- Seven push buttons on the rear of a robot's base free its brakes: six free one brake each, but only while the seventh, the enable button at the right-hand end, is held too. Pressed by accident, they let an arm drop. This part keeps boots, pallets and dropped tools off them, but lets a finger in.
- Buttons: 14 mm across, standing 3 mm proud of a flat, upright steel plate, in one level row at 22 mm spacing. Datum: the middle button.
- The plate is 5 mm thick and may be tapped anywhere on the row's line between 85 and 110 mm from the datum. It closes a sealed housing, with circuit boards behind it.
- Coolant splash and chips; rough handling in rental.
- 1,500 a year.

A flat object must not reach the buttons, so the guard has to stand higher than their 3 mm. I take 5 mm plate, which sinks them by 2 mm. A bent hood would protect more, but it hides the buttons and gets dented; a flat plate has nothing to bend. It doesn't keep out a screwdriver's tip or a pallet's corner that finds a hole, but that presses one button, and one alone frees no brake.

Each button has its own 16 mm hole. That leaves 1 mm round the cap, lets a fingertip press it down, and keeps 6 mm of steel between neighbours, so a finger feels which one it is on. The plate is 194 × 28 mm with corners of 6 mm radius.

Two M5 screws hold it, 88 mm either side of the middle, where their heads clear the last holes by 9 mm. Their threads go right through the housing's plate, so they are set with sealing thread-locker to keep coolant off the boards.

S235 is laser-cut, tumbled and powder-coated. The outline and all nine holes come from one cut, with no tool to pay for.

The part in CadQuery (millimetres):

```python
"""Button guard."""

import cadquery as cq

CLEARANCE = {3: 3.4, 4: 4.5, 5: 5.5, 6: 6.6, 8: 9, 10: 11, 12: 13.5}
PLATE = 5
BUTTONS = [(-66 + 22 * k, 12) for k in range(7)]
GUARD, GUARD_HOLE = (194, 28), 16  # the buttons lie sunk in it
GUARD_BOLTS, GUARD_BOLT_SIZE = [(x, 0) for x in (-88, 88)], 5

guard = (
    cq.Workplane("XY")
    .box(*GUARD, PLATE, centered=(True, True, False))
    .edges("|Z")
    .fillet(6)
    .faces(">Z")
    .workplane(origin=(0, 0, PLATE))
    .pushPoints([(x, 0) for x, _ in BUTTONS])
    .hole(GUARD_HOLE)
    .faces(">Z")
    .workplane(origin=(0, 0, PLATE))
    .pushPoints(GUARD_BOLTS)
    .hole(CLEARANCE[GUARD_BOLT_SIZE])
)

result = guard
```
